Two of these leaves, side by side, pass the drive's pull to the toe of a prosthetic foot, and their bend is how we measure torque. Take the root screw, an M5, as datum. The leaf lies under a flat aluminium seat whose rear edge is 24.5 mm behind the datum, with a 0.46 mm spring-steel shim between that reaches 5 mm further back, and a shoe closes round its front end. A crossbar hangs on a second M5, 142.5 mm behind the datum, and pulls up with 0.94 kN at peak.

That pull should move the rear end 12 to 14 mm. Less is hard to read, and more uses up ankle travel. The frame's flank is 8 mm from the leaf's centreline, and the pair should weigh little. It sees thousands of steps, indoors, and may be renewed on inspection. Ten a year.

The job is to store a lot of bend in little mass, which favours glass fibre: about 1000 MPa in bending at a modulus of only 40 GPa. The fibres run lengthwise.

With 118 mm from seat edge to pull, a section of 14 x 9.5 mm moves 13 mm by its bend behind the edge. The 24.5 mm between edge and root screw bend too, and tilt the leaf at the edge, which adds 2.7 mm. That makes 15.5 mm, 1.5 mm too much. So the leaf is 10 mm thick, and moves 11 + 2.3 = 13.3 mm. I ask the shoe's designer to make it 0.5 mm deeper to suit, and the crossbar's designer to let it hang 0.5 mm lower. The root sees 111 N m / 233 mm³ = 475 MPa. A width of 14 leaves 1 mm to the frame.

I mill it from bar of its own thickness, wet and with diamond-coated tools, so no fibre is cut on the two faces that carry the bending. It is 164 mm long, with 5.2 mm holes and 2.5 mm corners at the front end.

The weak spot is shear between the plies. The root screw holds against 0.94 x 118 / 24.5 = 4.5 kN, which gives 49 MPa over the full section, and more at the hole, against about 65. So its life is finite, and the leaf has to be inspected.

CAD program (CadQuery, mm):

```python
"""Series spring. x points forward, with the root screw (the datum) at x = 49.5 and the crossbar's screw at x = -93; the top face is z = 0."""

import cadquery as cq

CHAIN_X = -93
SPRING_W = 14
SPRING_T = 10  # at 9.5 the rear end would move 1.5 too far
SPRING_X = (-102, 62)
ROOT_SCREW_X = 49.5
SPRING_CORNER = 2.5

spring = (
    cq.Workplane("XY")
    .box(SPRING_X[1] - SPRING_X[0], SPRING_W, SPRING_T, centered=(False, True, False))
    .translate((SPRING_X[0], 0, -SPRING_T))
    .edges("|Z and >X")
    .fillet(SPRING_CORNER)
)

screw_holes = (
    cq.Workplane("XY")
    .pushPoints([(ROOT_SCREW_X, 0), (CHAIN_X, 0)])
    .circle(2.6)
    .extrude(-SPRING_T)
)

result = spring.cut(screw_holes)
```
